A pipette's filling lever runs in an 8.5 mm wide slot in the front cover. I want one part that closes the slot above the lever, holds the slide at any height and latches it at the bottom. The slide weighs under 50 g and travels 51 mm; moving it may take 15 N at most.

Heights are from the lever's 5 mm boss, with the slide down.

- The part is trapped between the slide's block and the lever's neck, which spans −3.5 to +8 mm. Another 0.3 mm leaf lies between this part and the block. Two runners on the block, 8.2 mm apart, end at +3.5 mm. At ±7.1 mm from the middle the block is cut back over a width of 3.6 mm, which leaves 1.8 mm of room behind this part.
- The cover's inner face is 0.7 mm in front of the block-side face of this part. It has notches 0.75 mm deep and 4 mm wide at ±7.1 mm from the middle, from −6.3 to −3.4 mm.
- The slot ends at +60.5 mm. Cover guides 9.9 mm apart stand from +61.4 to +64.6 mm.
- Raised, the part passes between lever legs 10.5 mm apart. Keep it below +70.5 mm.

The yearly need is 20,000.

Closing, braking and latching all fit in one stamping of 0.3 mm hard 301 strip.

The plate is 9.6 mm wide. That covers the 8.5 mm slot by about 0.5 mm a side and still passes the guides and the lever's legs. It reaches 66.5 mm above the boss, so it is in the guides even at the bottom. Its 8 mm stem is keyed between the runners, and a 5.2 mm hole fits over the boss.

Two fingers, 3.2 mm wide, reach down beside the stem. Their bent noses drop into the notches at the bottom. Elsewhere the cover presses them back by 0.6 mm. With about 10 mm of free length each pushes with 3 × 193,000 × 0.0072 × 0.6 / 10³ = 2.5 N. At a friction of 0.2 the pair holds 1 N, twice the slide's weight and far below 15 N. The bending stress is about 520 MPa, which calls for hard strip.

The finger shoulders end 9.5 mm above the boss. After 51 mm of travel they are still 0.9 mm below the guides.

The part in OpenSCAD (millimetres):

```openscad
// Slot plate. x points to the cover, y = 0 is the middle and z points up.
// The axis of the lever's boss is at z = 43.5: take that off z to get the brief's heights.

$fn = 96;
eps = 0.01;

LEAF_T = 0.3;  // the leaves' strip
BEND_R = 4;  // an inside bend radius is so many thicknesses
BLOCK_X = 5;
BLOCK_TOP = 47.5;
FILL_SCREW_Z = 43.5;
FILL_BOSS_D = 5;
FILL_Z = 40;
PLATE_X = BLOCK_X + LEAF_T;
PLATE_W = 9.6;
PLATE_Z = FILL_Z - 1;
PLATE_TOP = 110;
PLATE_R = 2;
PLATE_HOLE_D = FILL_BOSS_D + 0.2;
STEM_W = 8;
FINGER_Y = 7.1;
FINGER_W = 3.2;
FINGER_Z = 49.5;
FINGER_TOP = 53;
FINGER_NOSE = 39;
FINGER_PATH = [
    [PLATE_X + LEAF_T / 2, BLOCK_TOP + eps],  // runs a little into the plate
    [PLATE_X + LEAF_T / 2, BLOCK_TOP - 0.5],
    [5.6, FINGER_NOSE + 1.4],
    [6.8, FINGER_NOSE],
    [5.8, FINGER_NOSE - 1.5]
];  // as it lies in its notch
FINGER_IN = FINGER_Y - FINGER_W / 2;
FINGER_OUT = FINGER_Y + FINGER_W / 2;
PLATE_SIDE = [
    [STEM_W / 2, PLATE_Z, PLATE_R],
    [STEM_W / 2, BLOCK_TOP - 1, 1],
    [2.4, FINGER_Z, 0.8],
    [FINGER_IN, FINGER_Z, 1.7],
    [FINGER_IN, BLOCK_TOP, 0],
    [FINGER_OUT, BLOCK_TOP, 0],
    [FINGER_OUT, FINGER_TOP, 1],
    [PLATE_W / 2, FINGER_TOP, 0.5],
    [PLATE_W / 2, PLATE_TOP, PLATE_R]
];  // y, z, radius

function unit(v) = v / norm(v);
function xy(p) = [p[0], p[1]];
function reversed(list) = [for (i = [len(list) - 1 : -1 : 0]) list[i]];

function both_sides(side) =
    concat(side, [for (p = reversed(side)) [-p[0], p[1], p[2]]]);

// The arc of radius r that rounds corner b between a and c.
function corner(a, b, c, r) =
    r == 0 ? [b] :
    let (
        u = unit(a - b),
        v = unit(c - b),
        half = acos(u * v) / 2,
        centre = b + unit(u + v) * r / sin(half),
        from = b + u * r / tan(half) - centre,
        start = atan2(from[1], from[0]),
        turn = sign(cross(b - a, c - b)) * (180 - 2 * half),
        n = max(1, ceil($fn * abs(turn) / 360))
    )
    [for (i = [0 : n]) centre + r * [cos(start + turn * i / n), sin(start + turn * i / n)]];

// Polygon of [x, y, radius] corners.
module rounded_polygon(points) {
    n = len(points);
    polygon([
        for (i = [0 : n - 1])
            each corner(xy(points[(i + n - 1) % n]), xy(points[i]),
                        xy(points[(i + 1) % n]), points[i][2])
    ]);
}

function normal(path, i) =
    let (d = unit(path[i + 1] - path[i])) [-d[1], d[0]];

// Corners of a line beside the path, with the bend radii that keep it parallel.
function beside(path, distance, r) =
    let (last = len(path) - 1)
    [
        for (i = [0 : last])
            let (
                a = normal(path, max(i - 1, 0)),
                b = normal(path, min(i, last - 1)),
                p = path[i] + distance * (a + b) / (1 + a * b)
            )
            [p[0], p[1], i == 0 || i == last ? 0 : r - distance * sign(cross(a, b))]
    ];

// Spring strip bent along a path in x and z.
module leaf(path, width, t = LEAF_T) {
    r = (BEND_R + 0.5) * t;
    rotate([90, 0, 0])
        linear_extrude(width, center = true)
            rounded_polygon(concat(beside(path, t / 2, r), reversed(beside(path, -t / 2, r))));
}

module plate() {
    translate([PLATE_X, 0, 0])
        rotate([90, 0, 90])
            linear_extrude(LEAF_T)
                difference() {
                    rounded_polygon(both_sides(PLATE_SIDE));
                    translate([0, FILL_SCREW_Z])
                        circle(d = PLATE_HOLE_D);
                }
    // two fingers rub on the cover and hold the slide, and latch it at its lowest place
    for (y = [-FINGER_Y, FINGER_Y])
        translate([0, y, 0])
            leaf(FINGER_PATH, FINGER_W);
}

plate();
```
